Behind the black skin at a robot's corner sit blue LEDs, and this part is the window that they shine through, in three separate segments. Seen from outside, with x to the right and y up from the lamp's middle, the skin's openings have corners at (67, 26), (31, 21), (25, 3), (61, 7); at (22, 20), (−17, 15), (−23, −1), (16, 3); and at (−26, 13), (−69, 7), (−69, 0), (−32, −1), all in mm with 2 mm radii. The skin is 3 mm thick, and flat as far as x = 50; from there it curves back, by 0.8 at the first opening's end, where only 2.2 of it is left over the seat. Behind it is a flat seat with corners at (72, 29), (−73, 10), (−73, −4), (−26, −5), (65, 3), widened by 0.5 all round; the LED board lies 18 mm behind this seat. It must keep splashes out and light all three segments blue; 120 a year.

One piece for all three segments means one part to place and one bond line to seal. It is milled from acrylic sheet that is already blue, so plain openings and no coating are needed, and 120 a year do not call for a mould.

A flange 2 mm thick fills the flat seat with 0.5 mm to spare. It overlaps every opening by at least 2 mm, which is the land for the adhesive and the barrier to water.

From it rise three segments, each 0.3 mm smaller all round than its opening, so that they enter a painted skin without forcing. They are 3.5 mm high and stand 0.5 mm proud of the 3 mm skin, and up to 1.3 mm at the first segment's end, where the skin curves back. So no segment lies sunk in a pocket that holds dirt; only the 0.3 mm gap round each can hold some. About 16 mm of air remains to the board, in which the LEDs' light spreads.

CAD program (OpenSCAD, mm):

```openscad
// Right lens.

$fn = 96;

COVER_WALL = 3;
LAMPS = [
    [[41, 464], [77, 459], [83, 441], [47, 445]],
    [[86, 458], [125, 453], [131, 437], [92, 441]],
    [[134, 451], [177, 445], [177, 438], [140, 437]]
];  // the left lamp's openings: across the skin, and height above the floor; LAMP_AT is the lamp's middle
LENS_BACK = [[36, 467], [181, 448], [181, 434], [134, 433], [43, 441]];
LENS_T = 2;
LAMP_AT = [108, 438];
eps = 0.01;

module outline(points, radius = 0, inset = 0) {
    offset(r = radius - inset)
        offset(delta = -radius)
            polygon(points);
}

// The left lamp's lens, which is mirrored below: three raised segments on a flange that is bonded behind the skin. The seat lies at z = 0, and z points outward.
module left_lens() {
    translate([-LAMP_AT[0], -LAMP_AT[1], 0]) {
        translate([0, 0, -LENS_T])
            linear_extrude(LENS_T)
                outline(LENS_BACK, radius = 3);
        for (lamp = LAMPS)
            translate([0, 0, -eps])
                linear_extrude(COVER_WALL + 0.5 + eps)
                    outline(lamp, radius = 2, inset = 0.3);
    }
}

mirror([1, 0, 0])
    left_lens();
```
